A wafer pod's door is latched by a cam that turns 90°. We need a spring that holds the cam at both ends of its turn, so that shaking cannot move it.

Measure from the cam's axis and from the casing floor. The cam's hub is 28 mm across and has two notches, 90° apart, with roots 11.3 mm from the axis and an opening of about 100°. Between the floor and the cam's disc there is 9 mm.

The casing has two end sockets on a line 15.4 mm from the axis. They are 59 mm apart inside and 66.4 mm between their outer ends, and hold without clamping. Their slots are 1.5 mm wide at the floor and 5 mm deep. The spring goes in first; the cam is then lowered past it. Temperatures reach 70 °C. Two per pod, 40,000 a year.

A straight leaf across the two sockets, with a solid nose on its middle, does the job in one piece with no fastener. The nose stands 11.2 mm from the axis when free. Seated on a notch's flanks it stays bent by about 0.5 mm, so the cam is held without play.

To leave a notch the nose has to ride up to the hub's 14 mm radius, a bend of 2.8 mm. With a thickness of 1.3 mm the strain is 6 x 1.3 x 2.8 / 59² = 0.6% if the ends turn freely, and twice that if they are held fast. The loose sockets keep it between the two, which PEEK can repeat in a straight leaf. But a nose merely bent from the leaf, and hollow behind, would have an inside radius of only 0.25 mm, which would raise the strain there about 2.1 times, to between 1.3% and 2.6%. The upper figure means some 100 MPa, PEEK's whole tensile strength, so such a nose could not be trusted to last.

The nose is therefore filled flush with the leaf's back, which removes the tight bend on the stretched side. The tight bends that remain, at the front of the nose's foot, are pressed, and cracks seldom start there. The filling leaves 26 mm of leaf to bend on either side of the nose, at a strain of 3 x 0.65 x 2.8 / 26² = 0.8% with free ends and 1.6% with fixed ones, which PEEK can repeat.

The leaf is 8.6 mm high, 0.4 mm less than the room between floor and disc. The nose's upper edge slopes back to lead the hub in as the cam comes down. With a slope only 0.8 mm deep the top would be 12 mm from the axis and the hub's end would land on it: the nose would stand 0.4 mm too far in with a notch in line, and 2 mm at any other turn.

The slope therefore starts 4 mm below the top and reaches 3.4 mm back. The top is then 14.6 mm from the axis and clears the hub. So deep a slope would cut through a hollow nose, which is a second reason for the filling.

The leaf is injection moulded. The filled nose is 4.9 mm thick, and if the melt came in at one end, the 1.3 mm leaf would freeze before the nose is packed, leaving sinks or voids. The gate is therefore on the nose's underside. It is 2.5 mm across, half the nose's thickness, so that it stays open longer than the leaf, and it sits in a recess 3.2 mm across and 0.5 mm deep, so that its stub stays clear of the floor. The melt then runs along the leaf to both ends.

The model, in build123d:

```python
"""Detent."""

from functools import cache
from build123d import *

PLAY = 0.2
FLOOR_Z = -21
CAM_Z = -12
LEAF_L = 66
LEAF_T = 1.3
LEAF_H = CAM_Z - FLOOR_Z - 2 * PLAY
LEAF_LINE = [(0, -LEAF_L / 2), (0, -3), (4.2, 0), (0, 3), (0, LEAF_L / 2)]


@cache
def make_detent():
    """A leaf whose nose drops into the cam's notches, with 0.5 of preload.
    x is 0 on the sockets' line, with the cam's axis at x = 15.4, and z is 0 on the casing floor.
    FLOOR_Z and CAM_Z count from the door's face."""
    with BuildPart() as leaf:
        with BuildSketch():
            with BuildLine():
                FilletPolyline(*LEAF_LINE, radius=0.9)
            trace(line_width=LEAF_T)
            Polygon((-LEAF_T / 2, -4), (3.3, 0), (-LEAF_T / 2, 4), align=None)  # fills the nose, flush with the leaf's back
        extrude(amount=LEAF_H)
        tip = leaf.part.bounding_box().max.X
        with BuildSketch(Plane.XZ):  # a lead-in for the cam's skirt
            Polygon((tip - 3.4, LEAF_H), (tip + 0.34, LEAF_H - 4.4), (tip + 0.34, LEAF_H), align=None)
        extrude(amount=LEAF_L, both=True, mode=Mode.SUBTRACT)
        with Locations((1.5, 0)):  # a recess, 0.5 deep, for the gate's stub
            Cylinder(1.6, 1, mode=Mode.SUBTRACT)
    return leaf.part


result = make_detent()
```
